A delivery robot's laser scanner looks out of a slot across the front of the base. The slot's floor should glow evenly and hide the deck below.

Datum: the deck's top, at the base's centre; y points rearward.
- Scanner: 77 mm square with corners of 8 mm radius, centred at y = -118; its window starts 17 mm up, and nothing may block it.
- Slot's lower lip: 3 mm up.
- Skirt's inner face: roughly a full oval, 229 mm to each side and 273 mm ahead.
- Back wall: 1 mm sheet centred on y = -74 between x = ±108, then running outward and back at 30°.
- Deck threads: M3 at (±75, -90) and (±200, -50).
- Three blue light bars: undersides 41 mm up.

It carries no load. Expect wiping and the odd splash. Quantity: 1,000 a year.

The lamps shine down from above, so the floor has to scatter their light out through the slot. Opal acrylic does this without paint. A flat piece is enough, and laser cutting follows the oval edge without a tool.

At 3 mm thick, its top is level with the slot's lower lip and well below the scanner's window. The front edge follows an oval drawn in 24 arcs of 15° each, which keeps about 1 mm from the skirt all along. Twelve arcs would stray from the true oval: the gap would shrink to 0.1 mm near (±222, -103) and open to 1.9 mm further forward, and the 0.2 mm of play in the screw holes would be enough to make the floor touch where the gap is smallest. The rear edge follows the back wall with a gap of about 1 mm, including both angled wings.

The scanner's cut-out is 79 mm wide, 1 mm clear on each side, and open at the back, where only a 3 mm sliver would be left. Four 3.4 mm holes match the deck's threads, two near the scanner and two near the tips of the wings.

The part in FreeCAD (millimetres):

```python
"""Slot floor. Lies under the slot's lamps, and throws their light out."""

import math
import FreeCAD as App
import Part
from FreeCAD import Vector

SIDES = (-1, 1)
CLEARANCE = {3: 3.4, 4: 4.5, 5: 5.5, 6: 6.6, 8: 9}


def pairs(*spots):
    """Each spot on the left and on the right."""
    return [(side * x, *rest) for x, *rest in spots for side in SIDES]


def both_sides(half):
    """Corners of the right half of an outline, and their mirror images."""
    return half + [(-x, *rest) for x, *rest in half[::-1] if x]


WALL = 3
SEAM_GAP = 0.6
SEAM_DRAFT = 1.2  # degrees
SKIRT_Z = 35
SLOT_Z = 256
BODY_Z = 296
SKIRT = [(SKIRT_Z, 233.5, 0, -281, 2.9), (40, 234, 0, -282, 2.9), (49, 234, 0, -282, 2.9), (56, 232, 0, -278, 2.9),  # a bead runs round the lower edge
         (235, 232, 0, -278, 2.9), (SLOT_Z, 232, 0, -276, 2.9), (BODY_Z, 231, 0, -272, 2.9)]
SKIRT_REAR = [(z, half, seam, -tip, n) for z, half, seam, tip, n in SKIRT]
LIDAR_Y = -118
LIDAR_W = 77
FLOOR_T, FLOOR_SCREWS = 3, pairs((75, -90), (200, -50))
SLOT_WALL_Y = -74
SLOT_WALL_X = 108
WING_L = 134
WING_ANGLE = 30


def row_at(rows, z):
    """The row at height z, on a smooth curve through the given rows that never overshoots them."""
    rate = lambda i: [(b - a) / (rows[i + 1][0] - rows[i][0]) for a, b in zip(rows[i], rows[i + 1])]

    def slope(i):
        if i in (0, len(rows) - 1):
            return rate(min(i, len(rows) - 2))
        return [2 * p * q / (p + q) if p * q > 0 else 0 for p, q in zip(rate(i - 1), rate(i))]

    k = min(max(sum(row[0] <= z for row in rows) - 1, 0), len(rows) - 2)
    h = rows[k + 1][0] - rows[k][0]
    t = (z - rows[k][0]) / h
    if not 0 <= t <= 1:
        end = k + (t > 1)
        return [a + p * (z - rows[end][0]) for a, p in zip(rows[end], slope(end))]
    return [(1 + 2 * t) * (1 - t) ** 2 * a + t * (1 - t) ** 2 * h * p + t * t * (3 - 2 * t) * b + t * t * (t - 1) * h * q
            for a, b, p, q in zip(rows[k], rows[k + 1], slope(k), slope(k + 1))]


def rim_point(row, degrees, gap=0):
    """A point of a row's half outline, from the right seam (0) over the tip (90) to the left seam (180)."""
    z, half, seam, tip, n = row
    seam += math.copysign(gap, tip - seam)
    c, s = math.cos(math.radians(degrees)), math.sin(math.radians(degrees))
    r = (abs(c) ** n + abs(s) ** n) ** (-1 / n)
    return Vector((half - math.tan(math.radians(SEAM_DRAFT)) * abs(tip - seam) * r * s) * r * c, seam + (tip - seam) * r * s, z)


def skin_point(rows, z, degrees, inset=0):
    """The same on the skin at height z, or on the face that lies inset under it."""
    at = lambda dz, turn: rim_point(row_at(rows, z + dz), degrees + turn, SEAM_GAP / 2)
    if not inset:
        return at(0, 0)
    normal = (at(0, 0.1) - at(0, -0.1)).cross(at(6, 0) - at(-6, 0))
    normal.normalize()
    normal = normal * math.copysign(1, rows[0][3] - rows[0][2])
    return at(0, 0) - Vector(normal.x, normal.y, 0) * (inset / (normal.x**2 + normal.y**2))


def oval(z, inset):
    """The skirt's outline at height z, inset, in 24 arcs, which stray from it by less than 0.2 mm."""
    point = lambda a: skin_point(SKIRT if a % 360 < 180 else SKIRT_REAR, z, a % 360 if a % 360 < 180 else -a % 360, inset)
    flat = lambda a: Vector(point(a).x, point(a).y, 0)
    arcs = [Part.Arc(flat(a - 7.5), flat(a), flat(a + 7.5)).toShape() for a in range(0, 360, 15)]
    return Part.Face(Part.Wire(arcs))


def holes(spots, d):
    """Cylinders at the spots, to cut with."""
    return [Part.makeCylinder(d / 2, FLOOR_T + 2, Vector(x, y, -1)) for x, y in spots]


def wall_line(forward=0):
    wing_x = WING_L * math.cos(math.radians(WING_ANGLE))
    wing_y = WING_L * math.sin(math.radians(WING_ANGLE))
    return both_sides([(SLOT_WALL_X + wing_x, SLOT_WALL_Y + wing_y - forward), (SLOT_WALL_X, SLOT_WALL_Y - forward)])


floor = oval(SLOT_Z, WALL + 1).extrude(Vector(0, 0, FLOOR_T))

line = wall_line(1.5)
corners = [(300, line[0][1]), *line, (-300, line[0][1]), (-300, 300), (300, 300)]
outline = Part.makePolygon([Vector(x, y, -1) for x, y in corners + corners[:1]])
behind = Part.Face(outline).extrude(Vector(0, 0, FLOOR_T + 2))

width, depth = LIDAR_W + 2, LIDAR_W + 22
lidar = Part.makeBox(width, depth, FLOOR_T + 2, Vector(-width / 2, LIDAR_Y + 10 - depth / 2, -1))
lidar = lidar.makeFillet(6, [e for e in lidar.Edges if e.BoundBox.ZLength > 1])

result = floor.cut([behind, lidar, *holes(FLOOR_SCREWS, CLEARANCE[3])])
Part.show(result)
```
